The blower of a robot vacuum cleaner, 14 W, blows filtered air out through a slotted grille at the rear, and whatever falls in through those slots must not reach the impeller. Its outlet is 18.8 mm wide and 12 mm high, between side walls, floor and lid 2 mm thick. The end face is flat only over the outer 11 mm, the outer side wall's 2 mm included. From there floor and lid follow the blower's round casing and stand out further, by about 5.5 mm at the opening's inner edge, where the inner side wall starts 3.2 mm further out than the flat face. The grille's wall is at least 6 mm from the flat face, and its slots are 2.4 mm high. Resistance to the air must stay low. Yearly need: 50,000.

Crumbs and hairs are coarse, so a coarse barrier will do. I choose reticulated foam with 20 pores an inch, whose open pores let the air through, and glue it over the outlet. Its pores are about 1.3 mm wide, and the pad is more than two of them thick. Foam with 10 pores an inch would resist the air less, but its pores are about 2.5 mm wide, no finer than the grille's 2.4 mm slots, and the pad would be hardly more than one pore thick, so crumbs that come in through the slots could pass it too. Finer grit can still get through the foam I choose, and its higher resistance is still to be measured on the blower.

The pad is 24 mm long and 16 mm high, to cover the opening and a 2 mm border as the glue's land. A plain rectangle of 26 × 16 mm wouldn't fit: over half its length, the blower's floor and lid stand where its top and bottom 2 mm should lie. So the pad is 2 mm lower at both long edges over 11.5 mm from one end. That end, 12 mm high, is glued between floor and lid and reaches 1.5 mm past the inner side wall's edge, on the impeller's side, 2.4 mm clear of the impeller. The rest is glued to the flat face. At 3 mm thick it leaves at least 3 mm in front of the grille, where the air can spread to the slots.

A flat pad with 1 mm corners is cut from sheet on a steel-rule die, which costs little and needs no mould.

CAD program (OpenSCAD, mm):

```openscad
// Exhaust pad. Reticulated foam, 20 pores an inch.

$fn = 96;

thickness = 3;

module pad(length, width, r) {
    offset(r)
        square([length - 2 * r, width - 2 * r], center = true);
}

module shape() {
    translate([6.75, 0]) pad(12.5, 16, r = 1);
    translate([-3, 0]) pad(16, 12, r = 1);  // the low end, 11.5 long, lies between the blower's floor and lid
}

linear_extrude(thickness) shape();
```
